- Protects the controller on a small robot's back and carries its 2.4 GHz receiver, 42 x 25 x 10, on the inside.
- Datum: the rear trunk plate. Depth d backward, z from the hip axes, x from the middle, in mm.
- Four tapped M2 posts end at d 32.6: x ±37, z 42 and 83.5.
- The board's rear face is at d 4.6, from z 37 to 88. Its plugs stand 16.5 high, and leads bend above them.
- At the board's lower edge: a slide switch in the middle, its knob reaching down to z 29, and a Mini-B socket 22 to the robot's left. At the upper edge: a push button pressed from above, between d 4 and 12.
- Leg leads go down in 10 mm bundles at x ±48.5, d 8. Arm leads go out sideways at z 64, d 5. Three more, to the shoulder pitch servos and the head, leave over the trunk plate's top edge at z 93, near x ±29. All are plugged in before the cover goes on.
- Trunk width 120. 1,000 a year.

Everything here is about openings, so I use laser-cut 1 mm aluminium 5052-H32, where a hole costs only cutting time.

A closed metal cover would shield the receiver. A window of 34 x 12 mm lies over its aerial; the range still has to be tested.

Because the leads are plugged in first, the cover must pass over them. The side slots for the arm leads are slit open to the edge, and the floor's corners are cut away outside x ±42.5 for the leg bundles. The switch notch is open too, so the cover slides past the knob, which then stands 6 mm below the floor at z 35. The USB notch is closed and 12 mm wide.

The roof is only 18 mm long. It leaves 15.6 mm open next to the trunk, where a fingertip reaches the push button and the shoulder and head leads pass over the plate.

The sides fold in two bends, of 55° and 35°, to the trunk's width, and end 0.5 mm short of the plate so that the posts locate the cover.

The part in CadQuery (millimetres):

```python
"""Back cover. Lies on its face, with y up from the hip roll axes and +x to the robot's left.
Its outer face is z = 0, at depth d 33.6, and z runs toward the trunk: d = 33.6 - z."""

import math
import cadquery as cq

T = 1.0
BEND_R = 1.0
SETBACK = BEND_R + T  # from the outside corner of a square bend to its flat
RELIEF = 0.6  # radius of the notch where a bend ends
CORNER_R, WIDE_R = 1.0, 3.0
SCREW_HOLE = 2.2
SERVO_H = 40.5
FACE = SERVO_H / 2
SIDE_X = 60.0
POST_X = 37.0
POST_HIGH_Z = 83.5
COVER_TOP, COVER_BOTTOM, COVER_GAP = 93.5, 35.0, 0.5
COVER_SIDE_TOP = COVER_TOP - T - COVER_GAP
NOTCH_LAND, NOTCH_R = 0.2, 0.4
COVER_SLOT_Z, COVER_SLOT_L, COVER_SLOT_W = 64.0, 26.0, 5.5  # in the side walls, for the arm leads
LAY_IN = 4.0  # width of the slit that lets the arm leads into the side slots from the edge
BACK_X, BACK_FACET = 47.0, 55.0
BACK_POST_L, SPACER_L, POST_LOW_Z = 28.0, 3.0, 42.0
BACK_POSTS = [(s * POST_X, z) for z in (POST_LOW_Z, POST_HIGH_Z) for s in (-1, 1)]
BACK_ROOF_L = 18.0
RADIO_WINDOW, RADIO_WINDOW_Z = (34.0, 12.0), 59.0  # over the receiver's aerial
BUNDLE_X = 48.5
BOARD_T = 1.6
BOARD_Y = FACE + T + SPACER_L
PORTS = {"usb": (22.0, 12.0, 7.0), "switch": (0.0, 9.0, 5.5)}  # place across the torso, width, height over the board; a fingertip fits between plug and knob
PORT_BELOW = 2.6  # a Mini-B plug's grip reaches so far under the board's top
LEG_WRAP_D = 10.0
BACK_Y = BOARD_Y + BOARD_T + BACK_POST_L


def setback(angle):
    return SETBACK * math.tan(math.radians(abs(angle) / 2))


def both_sides(*half):
    """The corners of an outline that is symmetric about x = 0, from those of its +x half."""
    return [*half, *((-px, py) for px, py in reversed(half) if px)]


def flange(y, out, length, half_width):
    """A square bend that starts at y on the face and folds up to a flange; out: 1 for the roof, -1 for the floor."""
    return (
        cq.Workplane("YZ")
        .moveTo(y - out * T, 0)
        .lineTo(y, 0)
        .tangentArcPoint((y + out * SETBACK, SETBACK), relative=False)
        .lineTo(y + out * SETBACK, length)
        .lineTo(y + out * BEND_R, length)
        .lineTo(y + out * BEND_R, SETBACK)
        .tangentArcPoint((y, T), relative=False)
        .lineTo(y - out * T, T)
        .close()
        .extrude(half_width, both=True)
    )


first, second = setback(BACK_FACET), setback(90 - BACK_FACET)
x, depth = BACK_X - first, BACK_Y - FACE
top, bottom, board = COVER_TOP - SETBACK, COVER_BOTTOM + SETBACK, BACK_POST_L + T
near = x - NOTCH_LAND
edge, crease = near - 2 * RELIEF, (SIDE_X - BACK_X) * math.tan(math.radians(BACK_FACET))
rim = depth - COVER_GAP

# the face, with a notch between the bend of each facet and that of the roof or floor
face = (
    cq.Workplane("XY")
    .polyline(both_sides(
        (edge, bottom), (edge, bottom + T), (near, bottom + T), (near, COVER_BOTTOM), (x, COVER_BOTTOM),
        (x, COVER_SIDE_TOP), (near, COVER_SIDE_TOP), (near, top - T), (edge, top - T), (edge, top),
    ))
    .close()
    .extrude(T)
    .edges("|Z")
    .edges(cq.selectors.BoxSelector((-x - 1, bottom + T / 2, -1), (x + 1, top - T / 2, T + 1)))
    .fillet(NOTCH_R)
)
screw_holes = cq.Workplane("XY").pushPoints(BACK_POSTS).circle(SCREW_HOLE / 2).extrude(T)
window = (
    cq.Workplane("XY", origin=(0, RADIO_WINDOW_Z, 0))
    .rect(*RADIO_WINDOW)
    .extrude(T)
    .edges("|Z")
    .fillet(WIDE_R)
)
face = face.cut(screw_holes).cut(window)

# the slanted facet and the slotted side wall
c, s = math.cos(math.radians(BACK_FACET)), math.sin(math.radians(BACK_FACET))
side = (
    cq.Workplane("XZ", origin=(0, COVER_SIDE_TOP, 0))
    .moveTo(near, 0)
    .lineTo(x, 0)
    .tangentArcPoint((BACK_X + first * c, first * s), relative=False)
    .lineTo(SIDE_X - second * c, crease - second * s)
    .tangentArcPoint((SIDE_X, crease + second), relative=False)
    .lineTo(SIDE_X, rim)
    .lineTo(SIDE_X - T, rim)
    .lineTo(SIDE_X - T, crease + second)
    .tangentArcPoint((SIDE_X - second * c - T * s, crease - second * s + T * c), relative=False)
    .lineTo(BACK_X + first * c - T * s, first * s + T * c)
    .tangentArcPoint((x, T), relative=False)
    .lineTo(near, T)
    .close()
    .extrude(COVER_SIDE_TOP - COVER_BOTTOM)
    .edges("|X and >Z")
    .fillet(CORNER_R)
)
wall = cq.Workplane("YZ", origin=(SIDE_X - T, COVER_SLOT_Z, rim - SETBACK - COVER_SLOT_W / 2))
slot = wall.slot2D(COVER_SLOT_L, COVER_SLOT_W).extrude(T)
slit = wall.center(COVER_SLOT_L / 2 - COVER_SLOT_W, COVER_SLOT_W / 2).rect(LAY_IN, COVER_SLOT_W).extrude(T)
side = side.cut(slot).cut(slit)

roof = flange(top, 1, BACK_ROOF_L, edge).edges("|Y and >Z").fillet(WIDE_R)

notch = BUNDLE_X - LEG_WRAP_D / 2 - T  # the legs' leads come in at the corners
floor = (
    cq.Workplane("XZ", origin=(0, COVER_BOTTOM + T, 0))
    .polyline(both_sides((edge, SETBACK), (SIDE_X - 2 * SETBACK, crease), (notch, crease), (notch, rim)))
    .close()
    .extrude(T)
    .edges("|Y")
    .edges(cq.selectors.BoxSelector((-notch - 1, COVER_BOTTOM - 1, crease - 1), (notch + 1, COVER_BOTTOM + 2, crease + 1)))
    .fillet(LEG_WRAP_D / 2)
    .edges("|Y and >Z")
    .fillet(WIDE_R)
    .edges("|Y and (<X or >X)")
    .fillet(2 * CORNER_R)
)
for port, (place, width, height) in PORTS.items():
    # the notch for the switch is open, so that the cover passes its knob
    length = depth if port == "switch" else height + PORT_BELOW
    opening = (
        cq.Workplane("XZ", origin=(place, COVER_BOTTOM + T, board - height + length / 2))
        .rect(width, length)
        .extrude(T)
        .edges("|Y")
        .fillet(RELIEF)
    )
    floor = floor.cut(opening)

result = (
    face
    .union(side)
    .union(side.mirror("YZ"))
    .union(roof)
    .union(flange(bottom, -1, SETBACK + T, edge))
    .union(floor)
)
```
